The hot chuck of our wafer prober has heater wires, a temperature sensor's cable, a measuring cable and a vacuum hose, together about 8 mm thick. They hang in a free loop while the chuck rises 10.2 mm and turns ±5°. Something on the turntable must take their pull, so that the solder joints don't.

Measure from the turntable's axis and underside. The turntable is an aluminium disc of 79 mm radius, with two M3 threads from below at radius 73.5, 5 mm to each side of the radial line on which the leads arrive. A steel plate that doesn't turn lies 0.5 mm below it and ends at radius 68. Above, from 8 mm up, the chuck's shield reaches out to radius 86. The leads pass along the rim, outside that shield.

Pull: up to 5 N. The chuck runs at up to 130 °C, and the gas is dry nitrogen. Make 100 a year.

Between the turntable and the plate below there is only 0.5 mm, so nothing can be fixed there. But that plate ends at radius 68 and the turntable at 79. The tab uses this ledge: it starts at radius 69 and is screwed up from below at 73.5.

It is a flat strip of 1.5 mm stainless 304, 37 × 18 mm, cut by laser. Plastic could soften near the chuck; steel doesn't. Tumbling rounds its edges for the cables' sake.

The strip reaches out to radius 106, and a cable tie holds the leads at 99. A bundle of 8 mm then begins at 95, which is 9 mm clear of the shield. The tie's two slots lie 7 mm apart along the radius, so the leads cross the tab in the direction of the rim.

A downward pull of 5 N bends it most at its two 3.4 mm screw holes, 25.5 mm from the tie: 5 × 25.5 / ((18 − 2 × 3.4) × 1.5² / 6) = 30 MPa.

The model, in CadQuery:

```python
"""Lead tab. Under the theta plate's rim: it takes the strain off the chuck's leads"""

import cadquery as cq

CLEAR = {3: 3.4, 4: 4.5, 5: 5.5, 6: 6.6, 8: 9, 10: 11}
BRACKET_T = 1.5  # stainless sheet of the small brackets
TIE_SLOT = (4.5, 2)
Z_PLATE_D = 136
LEAD_TAB_R = 99
LEAD_TAB_SCREWS = [(73.5, -5), (73.5, 5)]


def tie_slots(x, apart):
    """Two slots for a cable tie round a bundle that runs along y."""
    return (
        cq.Workplane("XY")
        .pushPoints([(x - apart / 2, 0), (x + apart / 2, 0)])
        .rect(TIE_SLOT[1], TIE_SLOT[0])
        .extrude(2 * BRACKET_T, both=True)
        .edges("|Z")
        .fillet(0.8)
    )


x_min, x_max = Z_PLATE_D / 2 + 1, LEAD_TAB_R + 7

tab = (
    cq.Workplane("XY")
    .center((x_min + x_max) / 2, 0)
    .rect(x_max - x_min, 18)
    .extrude(-BRACKET_T)
    .edges("|Z")
    .fillet(2)
)
screw_holes = (
    cq.Workplane("XY")
    .pushPoints(LEAD_TAB_SCREWS)
    .circle(CLEAR[3] / 2)
    .extrude(-BRACKET_T)
)
tab = tab.cut(screw_holes).cut(tie_slots(LEAD_TAB_R, 7))

result = tab
```
